Two cross walls divide the welded body of a hospital cart robot into a middle bay and two noses. Design one that serves both ends; we need 300 a year. Measure x from the centreline and z from the floor, in mm.

- It stands on a floor plate, top at z 33. A 4 mm cable passes at x 252 at one end of the robot and at x −252 at the other, z 39. It meets side walls at x ±279 from z 100 up, and a top frame at z 322.
- Swinging arms pass through at x 150 to 170 on each side, z 61 to 120, and move 8 up and down.
- Two 40 mm square rails sink to z 308 at x ±228.
- Cable grommets for 25 mm holes: x ±260, z 255 and 288. Motor cables cross between x −90 and 40, z 150 to 210.
- Two M12 × 1 sensors: x −130, z 216 and 312.
- Lift supports, 120 long, sit against one face at x ±160, z 150 to 165. Each brings 2.1 kN down, 15 from the face.

Everything here is an opening in a flat wall, so I laser-cut it from 5 mm S355, ready for welding. Only the two sensor threads need a second step.

The support load bends the plate with 2,100 × 15 = 31,500 N mm. The arm slot, 16 mm below the support, takes 25 of its 120 mm. Over the 95 mm of 5 mm plate that are left, that is 80 MPa, which S355 carries easily.

The outline is 470 mm wide at the foot, which leaves the cables free, and widens to 558 mm at z 100, where the side walls begin. The arm slots are 25 × 82 mm, from z 52 to 134, and clear the arms at both ends of their travel. Notches 46 mm wide and 16 mm deep in the top edge give the sunk rails 3 mm at each side and 2 mm below. The motor cables get a window of 190 × 64 mm with 15 mm corners. A second window of the same size lies above it.

The part in CadQuery (millimetres):

```python
"""Bulkhead."""

import cadquery as cq

HALF = 283
DECK_Z = 350
PAD_X = 228
CUFF_T = 2
RAIL_TOP = DECK_Z - CUFF_T
BASE_Z = 27
BASE_T = 6
BASE_X = 235
BASE_TOP = BASE_Z + BASE_T
BULKHEAD_T = 5
WALL_T = 4
INSIDE = HALF - WALL_T
CABLE_WINDOW = (0, 180, 190, 64)  # x, z, width, height
LANE_X = 260
LANE_Z = (255, 288)
GROMMET_D = 25
GROMMETS = [(m * LANE_X, z) for m in (-1, 1) for z in LANE_Z]
LIMIT_X = -130
LIMIT_Z = (216, 312)
WALL_Z = 100
TOP_Z = 322
ARM_SLOT = (160.5, 93, 25, 82)  # in the bulkheads, for levers and castor arms: x, z, width, height
LIFT_RAIL = (40, 820, 40)


def rounded_blocks(points, width, height, radius):
    return (
        cq.Workplane("XZ")
        .pushPoints(points)
        .rect(width, height)
        .extrude(BULKHEAD_T)
        .edges("|Y")
        .fillet(radius)
    )


plate = (
    cq.Workplane("XZ")
    .moveTo(0, (BASE_TOP + TOP_Z) / 2)
    .rect(2 * BASE_X, TOP_Z - BASE_TOP)
    .extrude(BULKHEAD_T)
    .union(
        cq.Workplane("XZ")
        .moveTo(0, (WALL_Z + TOP_Z) / 2)
        .rect(2 * INSIDE, TOP_Z - WALL_Z)
        .extrude(BULKHEAD_T)
    )
)

# the lift rails sink in here
plate = plate.cut(
    rounded_blocks(
        [(-PAD_X, TOP_Z), (PAD_X, TOP_Z)],
        LIFT_RAIL[0] + 6,
        2 * (TOP_Z - RAIL_TOP + LIFT_RAIL[2] + 2),
        4,
    )
)
plate = plate.cut(rounded_blocks([CABLE_WINDOW[:2], (0, 272)], *CABLE_WINDOW[2:], 15))
plate = plate.cut(rounded_blocks([(m * ARM_SLOT[0], ARM_SLOT[1]) for m in (-1, 1)], *ARM_SLOT[2:], 3))
plate = plate.cut(cq.Workplane("XZ").pushPoints(GROMMETS).circle(GROMMET_D / 2).extrude(BULKHEAD_T))
plate = plate.cut(
    cq.Workplane("XZ").pushPoints([(LIMIT_X, z) for z in LIMIT_Z]).circle(12 / 2).extrude(BULKHEAD_T)
)

result = plate
```
